Joins three things at one robot wheel: a tilting spindle, a swing arm and a damper.

- Datum: middle of the knuckle on the tilt axis, y along that axis; x toward the hull, z square to both, upward (mm).
- Spindle: 25 diameter, along y, head 50 across. The leg's bearing housing begins at y = −23.
- Swing arm: boss 60 in diameter and 60 long, centred at x = 118, z = 0, turning on a 25 pin along x, which is 25.04 where the knuckle grips it. The arm's tube, 40 square, leaves the boss toward +y and rises 40° from the y axis toward +z. The arm swings 6° down and 10° up.
- Damper: eye 20 wide, 8 bore, centred at x = 118, z = 121.
- Loads: 6.5 kN from the damper on a bump, mostly along y; 106 N m about the tilt axis from a kerb, passed to the spindle.
- Left and right wheels should share one part.
- Road dirt and water; 120 a year.

The swing arm sits between the spindle and the hull, so the knuckle has to bridge over it. The bridge's underside is at z = 63, 33 mm above the arm's boss, and a leg comes down on the hull side to grip the arm's pin over 35 mm. The arm's tube sets that height: at 10° up it stands at 50° and clears the bridge's lower edge by 3 mm.

All of it is one profile, milled from 44 mm plate of 6061-T6, with cross holes drilled in a jig. The arm pin's bore is then reamed to 25 H7, as the pin is pressed in. The profile is the same from both faces, so one part serves left and right.

Two ears, 12 mm thick and 20.4 mm apart, hold the damper's eye. Its force runs mostly along the plate's thickness, where each ear is 44 mm deep: about 20 MPa in bending.

A plain 25 mm bore would let the spindle turn, so three 6 mm dowel holes surround it at 19 mm radius. At 106 N m each dowel carries 1.9 kN, 66 MPa in shear. These holes are reamed together with the spindle, since three separately made pairs would not line up reliably.

The part in CadQuery (millimetres):

```python
"""Knuckle. It bridges over the swing arm, from the tilt spindle to the arm's pin, and holds the shock on top."""

import math
import cadquery as cq


def sin(degrees):
    return math.sin(math.radians(degrees))


def cos(degrees):
    return math.cos(math.radians(degrees))


def polar(radius, degrees):
    return radius * cos(degrees), radius * sin(degrees)


ARM_INSET = 118
KNUCKLE_T = 44
BOSS_LONG = 60
PIN_D = 25
KNUCKLE_HUB_R, KNUCKLE_BOSS, BRIDGE_Z, SHOCK_EYE_Z, EYE_GAP, KNUCKLE_EAR = 28, 35, 63, 121, 20.4, 12
KNUCKLE_DOWELS = [polar(19, a) for a in (0, 120, 240)]
DOWEL_D = 6  # ISO 2338 m6, in holes that are reamed H7 through spindle and knuckle together
KNUCKLE_IN = ARM_INSET + BOSS_LONG / 2 + 1


def rounded(*corners):
    """A sketch through corners (x, y) or (x, y, radius)."""
    points = [c[:2] for c in corners]
    sketch = cq.Sketch().polygon(points + points[:1])
    for corner in corners:
        if len(corner) > 2:
            nearest = cq.selectors.NearestToPointSelector((*corner[:2], 0))
            sketch = sketch.reset().vertices(nearest).fillet(corner[2])
    return sketch.reset()


r, near, far = KNUCKLE_HUB_R, ARM_INSET - EYE_GAP / 2, ARM_INSET + EYE_GAP / 2
end, top, floor = KNUCKLE_IN + KNUCKLE_BOSS, SHOCK_EYE_Z + 12, SHOCK_EYE_Z - 26

profile = (
    rounded((-r, -r, r - 1), (r - 6, -r, 24), (72, BRIDGE_Z, 14), (KNUCKLE_IN, BRIDGE_Z, 10), (KNUCKLE_IN, -24, 3), (end, -24, 3), (end, BRIDGE_Z + 14, 20), (far + KNUCKLE_EAR, floor + 4, 10),
            (far + KNUCKLE_EAR, top, 2), (far, top), (far, floor, 7), (near, floor, 7), (near, top), (near - KNUCKLE_EAR, top, 2), (near - KNUCKLE_EAR, floor + 4, 10), (44, floor - 8, 30),
            (-r, 12, 24))
    .circle(PIN_D / 2, mode="s")
    .push(KNUCKLE_DOWELS)
    .circle(DOWEL_D / 2, mode="s")
    .reset()
)

knuckle = cq.Workplane("XZ").placeSketch(profile).extrude(KNUCKLE_T / 2, both=True)

# A chamfer at the mouths of the spindle's bore
knuckle = (
    knuckle.edges("%CIRCLE")
    .filter(lambda e: abs(e.radius() - PIN_D / 2) < 1e-4)
    .chamfer(0.5)
)

# The bore for the arm's pin, with its lead-in
knuckle = (
    knuckle.copyWorkplane(cq.Workplane("YZ", origin=(end, 0, 0)))
    .circle(PIN_D / 2)
    .cutBlind(-KNUCKLE_BOSS)
)
knuckle = knuckle.faces(">X").edges("%CIRCLE").chamfer(0.5)

# The shock's bolt, through both ears
knuckle = (
    knuckle.copyWorkplane(cq.Workplane("YZ", origin=(far + KNUCKLE_EAR, 0, SHOCK_EYE_Z)))
    .circle(8.1 / 2)
    .cutBlind(-(EYE_GAP + 2 * KNUCKLE_EAR))
)

result = knuckle
```
